End play in a motor's two ball bearings has to be removed by hand at assembly, and the setting must then carry thrust. Datum: the motor's tail face on the shaft's axis; depths run inward.

- Housing: M14 x 0.5 internal thread to depth 3.4; below it a 13.5 mm bore narrows to 13 mm
- Bearing: 13 mm outside, rear face at depth 3.5; only its outer ring may be touched, outside 11 mm
- A hexagon lock nut, 8.1 mm across corners, turns with the shaft in the same space
- An adhesive film closes the tail face; nothing may stand proud
- Turned with a pin spanner from the tail, then fixed with thread locker
- Thrust: 175 N toward the tail

A fine thread lets the fitter feel the play vanish: one turn moves the ring 0.5 mm. Free-cutting brass C360 turns cleanly and runs smoothly in an aluminium thread.

The ring is 3.3 mm long and so ends 0.2 mm below the tail face. The thread covers 2.1 mm, with about three full turns between its chamfers. In front of it, a plain nose 12.8 mm across and 1.2 mm long reaches past the end of the housing's thread to the bearing.

The nose is relieved to 11 mm, 0.4 mm deep, so it presses on the outer ring alone. The 9.5 mm bore clears the turning lock nut by 0.7 mm at its corners.

Two notches, 2 mm wide and 11.6 mm across their ends, are broached right through the bore for the spanner. They leave 0.6 mm of wall in the nose at the middle of each notch, and 0.5 mm at its corners.

The part in OpenSCAD (millimetres):

```openscad
// Preload ring. Takes the end play out of the motor's bearings. Its nose, on top, bears on the outer ring only.
//
// Origin on the axis in the ring's tail end, 0.2 inside the motor's tail face; z runs inward.

$fn = 96;

LEAD_IN = 0.3;
RING_D = 14;
RING_T = 3.3;
RING_BORE = 9.5;
RING_SLOT_L = 11.6;  // two notches for a pin spanner
RING_SLOT_W = 2;
RING_RELIEF_D = 11;
RING_RELIEF = 0.4;
RING_NOSE_D = 12.8;  // reaches past the thread's run-out to the bearing
RING_NOSE_L = 1.2;
eps = 0.01;

module body() {
    r = RING_D / 2;
    shoulder = RING_T - RING_NOSE_L;
    rotate_extrude()
        polygon([
            [0, 0],
            [r - LEAD_IN, 0],
            [r, LEAD_IN],
            [r, shoulder - LEAD_IN],
            [r - LEAD_IN, shoulder],
            [RING_NOSE_D / 2, shoulder],
            [RING_NOSE_D / 2, RING_T],
            [0, RING_T]
        ]);
}

module ring() {
    difference() {
        body();
        translate([0, 0, RING_T - RING_RELIEF])
            cylinder(d = RING_RELIEF_D, h = RING_RELIEF + eps);
        translate([0, 0, -eps])
            linear_extrude(RING_T + 2 * eps) {
                circle(d = RING_BORE);
                square([RING_SLOT_L, RING_SLOT_W], center = true);
            }
    }
}

ring();
```
